A robot's pedestal needs a cover over its service opening. Behind it a 230 V supply and the controller ride on a tray, which comes out through the opening for repair. The cover is therefore removed with a screwdriver perhaps once a year.

The opening is 123 mm wide and 254 mm high, in a flat polypropylene wall that leans back 5.5°. From its centre, threaded M3 inserts sit at x = ±50, y = ±133 and at x = ±67, y = 0. The wall is at least 170 mm wide at this height, and its upright edges are rounded, by R21 near the top and R30 near the bottom.

The cover sees knocks from knees and carts, and indoor temperatures that swing by about 30 K. It must not feed a flame (UL 94 V-0) and must match the white pedestal. We build 500 pedestals a year, one cover each.

Knocks and the flame rating point to white V-0 polycarbonate sheet, 3 mm thick. It is tough, coloured through and needs no paint. At 500 a year a flat piece doesn't justify a mould, so it is cut on a CNC router, holes included, and its edges are deburred. A laser would char polycarbonate of this thickness.

At 145 × 276 mm it laps the opening by 11 mm on every side, which covers the edge and takes the screws. The corners are rounded to 14 mm, so none is sharp to the hand. Near the top its sides reach about 6 mm past the wall's flat, which leaves a gap of under 1 mm there.

Six screws hold it: two along the top, two along the bottom and one halfway up each long side. The holes are Ø3.8 for M3, which leaves 0.4 mm all round. Polypropylene grows more than polycarbonate, by roughly 0.055 mm per metre and kelvin. Over 266 mm and 30 K that is 0.44 mm, or 0.22 mm at each end, so the sheet isn't strained.

The part in FreeCAD (millimetres):

```python
"""Door."""

import FreeCAD as App
import Part
from FreeCAD import Vector

PANEL_LAP = 11
DOOR_W = 145
DOOR_H = 276
DOOR_T = 3


def grid(pitches):
    return [Vector(x * pitches[0] / 2, y * pitches[1] / 2, 0) for x in (-1, 1) for y in (-1, 1)]


DOOR_SCREWS = grid((100, DOOR_H - PANEL_LAP + 1)) + [Vector(x * (DOOR_W - PANEL_LAP) / 2, 0, 0) for x in (-1, 1)]

piece = Part.makeBox(DOOR_W, DOOR_H, DOOR_T, Vector(-DOOR_W / 2, -DOOR_H / 2, 0))
corners = [e for e in piece.Edges if abs(e.CenterOfMass.z - DOOR_T / 2) < 0.001]
piece = piece.makeFillet(14, corners)
piece = piece.cut([Part.makeCylinder(1.9, DOOR_T + 2, p - Vector(0, 0, 1)) for p in DOOR_SCREWS])

result = piece
Part.show(result)
```
